- Closes the front of a survey drone's fuselage and parts the air ahead of the camera bay.
- Datum: the joint face with the camera bay, x forward. The bay's outside there is a rounded square (superellipse, exponent 3), 104 mm wide and 85 mm high.
- A spigot on the bay reaches 12 mm forward of the joint, 1.35 mm inside the outer surface.
- The cap stays on for life; the camera comes out rearward.
- Room: up to 110 mm ahead of the joint. The camera ends behind the joint, so the inside may stay empty.
- Loads: about 3 N of air pressure at 25 m/s, and knocks when the aircraft is handled or lands on grass.
- Weather: rain and sun, -10 to 55 °C.
- 20 a year.

Air hardly loads this piece; knocks do. The shape is doubly curved and only 20 are needed a year, so I print it in nylon powder, which needs no mould and dents before it cracks.

The cap is 88 mm long and runs from the bay's 104 × 85 mm section to a blunt edge 16 mm wide and 10 mm high. The wall is 1.2 mm. The hollow stops about 5 mm short of the front, so the front edge, which takes the knocks, is solid.

At the back the shell stays fully open. Loose powder falls out there, and the bay's spigot enters with 0.15 mm a side for epoxy. Twelve millimetres of overlap all round make a bond far stronger than 3 N of air load asks, so the cap needs no screws or inner flange.

CAD program (build123d, mm):

```python
"""Nose cap. Drawn in the aircraft's own axes, not from the joint: x aft and z up from the wing's leading edge.
The joint face lies at x = -472 and the front edge at x = -560."""

import math
from bisect import bisect
from build123d import *

WALL = 1.2
HULL = [(-560, 8, -68, -58), (-556, 16, -75, -55), (-545, 26, -85, -52), (-530, 35, -96, -49), (-510, 43, -108, -45), (-490, 49, -118, -41),
        (-472, 52, -123, -38), (-405, 60, -125, -26), (-300, 66, -124, -14), (-200, 69, -122, -4), (-80, 70, -119, 7), (50, 70, -117, 13),
        (170, 70, -113, 16), (270, 69, -109, 18), (432, 65, -103, 21), (515, 62, -98, 21), (650, 57, -87, 19), (798, 51, -73, 17),
        (950, 44, -57, 12), (1050, 36, -46, 7), (1115, 26, -38, -6)]
FULLNESS = 3  # exponent of the rounded-square section
NOSE_X = HULL[0][0]
CAP_JOINT = -472


def hull_row(x, inset=0.0):
    """Half width, belly and back at x, on smooth curves through HULL, less a wall."""
    rates = [[(v - u) / (b[0] - a[0]) for u, v in zip(a, b)] for a, b in zip(HULL, HULL[1:])]
    slopes = [rates[0], *([2 * p * q / (p + q) if p * q > 0 else 0 for p, q in zip(a, b)] for a, b in zip(rates, rates[1:])), rates[-1]]
    k = min(max(bisect([row[0] for row in HULL], x) - 1, 0), len(HULL) - 2)
    h = HULL[k + 1][0] - HULL[k][0]
    t, row = (x - HULL[k][0]) / h, []
    for a, b, p, q, way in zip(HULL[k][1:], HULL[k + 1][1:], slopes[k][1:], slopes[k + 1][1:], (-1, 1, -1)):
        size = (1 + 2 * t) * (1 - t) ** 2 * a + t * (1 - t) ** 2 * h * p + t * t * (3 - 2 * t) * b + t * t * (t - 1) * h * q
        row.append(size + way * inset * math.hypot(1, p + (q - p) * t))
    return row


def hull_face(x, inset=0.0, at=None):
    """The fuselage's section at x, lying there or at another x."""
    half, z0, z1 = hull_row(x, inset)
    ways = [(math.sin(k * math.pi / 12), -math.cos(k * math.pi / 12)) for k in range(24)]
    unit = [(u / (r := (abs(u) ** FULLNESS + abs(v) ** FULLNESS) ** (1 / FULLNESS)), v / r) for u, v in ways]
    points = [(x if at is None else at, u * half, (z0 + z1) / 2 + v * (z1 - z0) / 2) for u, v in unit]
    return Face(Wire([Edge.make_spline(points, periodic=True, parameters=list(range(25)))]))


stations = [NOSE_X + (CAP_JOINT - NOSE_X) * (k / 14) ** 1.5 for k in range(15)]
with BuildPart() as cap:
    loft([hull_face(x) for x in stations])
    loft([hull_face(x, WALL) for x in stations[2:]], mode=Mode.SUBTRACT)

result = cap.part
```
